Thirty magnets are bonded inside the steel ring of a wheel motor's rotor. They pull at each other and slide while the glue is wet. This part spaces them evenly and stays in the motor.

- Magnets: 28 mm long, inner faces at radius 51 mm, each spanning 10.4° with radial sides, pitch 12°.
- Steel ring: inside radius 54 mm, as long as the magnets and flush with them.
- Rotor shell: beyond the magnets' outer end it has a pocket of radius 53 mm, 4.5 mm deep.
- Stator: radius 50.3 mm. Nothing may stand in front of the magnets' inner faces.
- Magnets are pushed in from the open end, opposite the pocket.
- It must not carry magnetic flux from magnet to magnet.
- It turns at 260 rpm in a dry, closed motor.
- 100 a year.

The gaps between magnets are 1.6° wide, or 1.42 mm at their inner faces. Thirty thin fingers must stand exactly in them, and a single printed nylon piece holds them all at the right pitch. Nylon carries no flux, and printing needs no mould for a hundred a year.

Each finger is 1.2 mm wide, which leaves about 0.1 mm a side for glue and for the print's error. It reaches 27 mm along the 28 mm magnets. Over its last 3 mm it narrows to half its width, so that a magnet finds its gap as it is pushed in.

A ring 4.5 mm high joins the fingers and fills the shell's pocket in depth. Its outside radius of 52.8 mm leaves 0.2 mm of play there. Ring and fingers keep at least 0.2 mm behind the magnets' inner faces, clear of the air gap, and the fingers stop 0.2 mm short of the steel.

The model, in CadQuery:

```python
"""Magnet comb."""

import cadquery as cq

IRON_R, IRON_T, IRON_Z0, IRON_Z1 = 57, 3, -10, 18
POLES = 30
MAGNET_T = 3
COMB_FINGER, COMB_TIP, COMB_PLAY = 1.2, 3, 0.2  # its fingers space the magnets while the glue sets, and stay in
OUTER_BEARING_Z = 22.5
COMB_SEAT_R = IRON_R - IRON_T - 1

inner, half, tip = IRON_R - IRON_T - MAGNET_T + COMB_PLAY, COMB_FINGER / 2, IRON_Z0 + 1
side = [(half, IRON_Z1), (half, tip + COMB_TIP), (half / 2, tip)]
finger = (
    cq.Workplane("YZ")
    .workplane(offset=inner + 0.1)
    .polyline(side + [(-y, z) for y, z in reversed(side)])
    .close()
    .extrude(MAGNET_T - 2 * COMB_PLAY - 0.1)
)
fingers = (
    cq.Workplane("XY")
    .polarArray(0, 180 / POLES, 360, POLES)
    .eachpoint(lambda loc: finger.val().moved(loc))
)
comb = (
    cq.Workplane("XY")
    .workplane(offset=IRON_Z1)
    .circle(COMB_SEAT_R - COMB_PLAY)
    .circle(inner)
    .extrude(OUTER_BEARING_Z - IRON_Z1)
    .union(fingers)
)

result = comb
```
